- Couples an air cylinder's rod to the plate that it moves.
- Datum: the plate's top face, below the rod's axis. The axis is 27 mm up and parallel to the plate.
- Rod end: M10 × 1.25, threaded over 40 mm. Two nuts and two washers, 17.6 mm thick together, clamp the piece and set its place.
- Plate: two M6 threads, 42 mm apart, square to the rod and level with each other. Their washers are 12 mm across.
- Force along the rod: 483 N pushing, 415 N pulling.
- The rod may lie up to 0.5 mm off its true place; this must not load the guides.
- Room above: a fixed plate 63 mm over the datum.
- 300 a year.

An upturned T puts metal only where the rod and the two screws need it. It is milled from 6061-T6 bar, 15 mm thick along the rod, which leaves over 7 mm of the thread for adjustment, and anodised.

The rod hole is 11 mm, so the M10 thread can sit 0.5 mm off centre before the nuts clamp it.

The foot is 54 mm wide, just enough for both washers, and 14 mm high. The upright is 25 mm wide. Its 2.5 mm inside radii end where the washers begin.

Full thrust tips the foot about its edge: 483 × 27 / 7.5 = 1.7 kN, shared by two M6 screws with some 7.5 kN of preload each. In the upright just above the foot the stress is 483 × 13 / 938 = 7 MPa.

CAD program (CadQuery, mm):

```python
"""Rod bracket. An upturned T; Z runs along the rod, y = 0 is the sole. The wide hole takes up errors of alignment."""

import cadquery as cq

M6_CLEAR = 6.6
ROD_HEIGHT = 27  # over the slide plate
BRACKET_T = 15
ROD_HOLE, UPRIGHT_W = 11, 25
FOOT_W, FOOT_H, FOOT_SCREW_PITCH, FOOT_R = 54, 14, 42, 2.5

upright = cq.Workplane("XY").box(
    UPRIGHT_W, ROD_HEIGHT + UPRIGHT_W / 2, BRACKET_T, centered=(True, False, False)
)

bracket = (
    cq.Workplane("XY")
    .box(FOOT_W, FOOT_H, BRACKET_T, centered=(True, False, False))
    .union(upright)
    # inner corners between foot and upright
    .edges("|Z")
    .edges(">>Y[1]")
    .edges("not (<X or >X)")
    .fillet(FOOT_R)
    # rod hole
    .faces(">Z")
    .workplane(origin=(0, ROD_HEIGHT, 0))
    .hole(ROD_HOLE)
    # foot screws, up from the sole
    .copyWorkplane(cq.Workplane("XZ"))
    .pushPoints([(side * FOOT_SCREW_PITCH / 2, BRACKET_T / 2) for side in (-1, 1)])
    .hole(M6_CLEAR)
)

result = bracket
```
